A small two-pin brake socket stands on a motor housing, and this seal keeps water out between them. Origin at the socket's centre.
- Socket base: 20x16.4 mm, corners of 2 mm radius. Two feet, 4.4 mm round, at (-6.4, 6.6) and (6.4, -6.6), hold it 1.7 mm off the housing; their screws go into blind threads.
- A round stem, 6.9 mm, passes through the middle into a 7 mm hole in the housing. Nothing may leak into that hole.
- Two open 1.7 mm holes for the plug's screws run through the base at (7.8, 5) and (-7.8, -5). They must be shut from below.
- The light plastic base has only two M2 screws to press it down.
- IP65; 20,000 a year.

Two M2 screws on opposite corners of a plastic base can't squeeze solid rubber evenly. Closed-cell nitrile foam needs little force and still keeps water out. A flat shape in foam is cut on a steel-rule die, which is cheap.

The sheet is 2.5 mm thick and the feet leave 1.7 mm, so it is squeezed by about a third.

It covers the whole base except the stem's hole and the two corners where the feet stand, and so it also closes the plug's open screw holes from below. The corner cuts clear the feet by 0.1 mm. Round the 7 mm hole for the stem at least 3.4 mm of foam remains, at the corner cuts.

CAD program (CadQuery, mm):

```python
"""Socket gasket. Closed-cell nitrile foam, squeezed by a third."""

import cadquery as cq

BRAKE_BASE = (20, 16.4, 4.2)
BRAKE_SCREWS = ((-6.4, 6.6), (6.4, -6.6))
BRAKE_BASE_R = 2
LUG_D = 4.6
GASKET_T = 2.5
BRAKE_STEM_D = 7


def rounded_block(length, width, height, radius):
    return (
        cq.Workplane("XY")
        .rect(length, width)
        .extrude(height)
        .edges("|Z")
        .fillet(radius)
    )


def brake_base(height):
    """Base of the brake socket and of its gasket, with two corners cut away for the screws."""
    base = rounded_block(BRAKE_BASE[0], BRAKE_BASE[1], height, BRAKE_BASE_R)
    notch = rounded_block(2 * LUG_D, 2 * LUG_D, height, LUG_D / 2)
    for x, y in BRAKE_SCREWS:
        base = base.cut(
            notch.translate((x + LUG_D / 2 * x / abs(x), y + LUG_D / 2 * y / abs(y), 0))
        )
    return base


gasket = brake_base(GASKET_T).cut(
    cq.Workplane("XY").circle(BRAKE_STEM_D / 2).extrude(GASKET_T)
)

result = gasket
```
